- End panel of a robot's controller hood, on the side where people stand.
- Datum: middle of the panel's outer face, level with the upper face of the top plate that the hood stands on, seen from outside; x right, z up.
- It screws to two 10 mm side walls at x = ±105, M3, z = 13 and 82. The walls' edges turn inward at 45° from about 94 mm up and end at 123 mm, under a lid.
- It carries an emergency stop (22 mm thread, 30 mm bezel, 47 mm deep), a reset button and a brake release button (16 mm threads).
- The stop must be easy to hit from above. The release is held with one hand while the other moves the robot's head, lower down.
- A power supply inside, at x = 59 to 100, needs air.
- The hood holds 230 V, so the panel must be earthed. Two earth leads with M4 ring terminals meet on its inside: one from the top plate, one on to the lid.
- Indoors, visible; 120 a year.

Buttons on two faces suit one folded sheet: 1.5 mm DC01, 220 mm wide, with a single 45° bend. The upright part stands 0.7 mm clear of the plate below, and the slope ends at 125 mm.

Stop and reset sit on the slope, where a hand comes from above. Their holes are 22.3 and 16.2 mm, 40 mm apart, so the stop's bezel leaves the reset free. The release is on the upright face at (-45, 60), nearer to the robot's head.

Five slots of 4 x 56 mm let air in at the supply. They are narrow enough to keep fingers out.

The four screw holes are 4 mm for M3, as a bent panel never meets two milled walls exactly. The bend has a 2 mm inside radius. All cut edges are broken by 0.25 mm, since hands meet them.

The sheet is painted, so its screws are no sure earth. An M4 x 12 stud for the earth leads is welded to the inside at (44, 30) before painting, and masked. The program draws the sheet without it, so the drawing must call for it.

CAD program (CadQuery, mm):

```python
"""Hood back."""

import math
import cadquery as cq

EDGE_BREAK = 0.25  # on the cut edges that a hand meets: chamfered on the mill, brushed on sheet
WIDTH = 220
HOOD_T, HOOD_R, HOOD_H, HOOD_SLOPE, HOOD_GAP = 1.5, 2, 125, 30, 0.7
WALL_T = 10  # side walls of the hood
WALL_X = (WIDTH - WALL_T) / 2
HOOD_SCREW_Z = (13, 82)  # above the top plate
HOOD_HOLE = 4
STOP_X, STOP_HOLE, RESET_X, RESET_HOLE = -15, 22.3, 25, 16.2  # 22 and 16 mm panel holes in the slope, where a hand comes from above
RELEASE = (-45, 60)  # the brake release, a second 16 mm button: in the upright part, so that the other hand reaches the robot's head
HOOD_VENTS, HOOD_VENT = [(52 + 9 * k, 45) for k in range(5)], (4, 56)  # they face the closed end of the 48 V supply


def break_sheet(sheet):
    """Breaks the cut edges on both sides of the bent sheet."""
    def is_cut_edge(edge):
        if edge.geomType() != "LINE":
            return True
        across_sheet = edge.Length() < 2 * HOOD_T
        at_bend = abs(edge.Center().z - (HOOD_H - HOOD_SLOPE)) < HOOD_R + HOOD_T
        return not across_sheet and not at_bend

    return sheet.edges().filter(is_cut_edge).chamfer(EDGE_BREAK)


def both_sides(x, ys):
    return [(s * x, y) for s in (-1, 1) for y in ys]


def hood_face(inside, bottom):
    """The (y, z) of a line that runs up the upright part and the slope, so far inside the outer face."""
    return [(inside, bottom), (inside, HOOD_H - HOOD_SLOPE - inside * math.tan(math.pi / 8)), (HOOD_SLOPE + inside / math.sqrt(2), HOOD_H - inside / math.sqrt(2))]


def hood_panel():
    """Its face is on y = 0."""
    outer, inner = hood_face(0, HOOD_GAP), hood_face(HOOD_T, HOOD_GAP)
    return (
        cq.Workplane("YZ", origin=(-WIDTH / 2, 0, 0))
        .polyline(inner + outer[::-1])
        .close()
        .extrude(WIDTH)
        .edges(cq.selectors.NearestToPointSelector((0, *outer[1])))
        .fillet(HOOD_R + HOOD_T)
        .edges(cq.selectors.NearestToPointSelector((0, *inner[1])))
        .fillet(HOOD_R)
    )


HOOD_SCREWS = both_sides(WALL_X, HOOD_SCREW_Z)
SLOPE = cq.Plane(origin=(0, HOOD_SLOPE / 2, HOOD_H - HOOD_SLOPE / 2), xDir=(1, 0, 0), normal=(0, -1, 1))


def hood_back_holes():
    return (
        cq.Workplane("XZ")
        .pushPoints(HOOD_SCREWS)
        .circle(HOOD_HOLE / 2)
        .pushPoints([RELEASE])
        .circle(RESET_HOLE / 2)
        .pushPoints(HOOD_VENTS)
        .slot2D(HOOD_VENT[1], HOOD_VENT[0], 90)
        .extrude(-HOOD_T)
    )


def button_holes():
    return (
        cq.Workplane(SLOPE)
        .workplane(offset=-2 * HOOD_T)
        .pushPoints([(STOP_X, 0)])
        .circle(STOP_HOLE / 2)
        .pushPoints([(RESET_X, 0)])
        .circle(RESET_HOLE / 2)
        .extrude(4 * HOOD_T)
    )


hood = hood_panel().cut(hood_back_holes()).cut(button_holes())

result = break_sheet(hood)
```
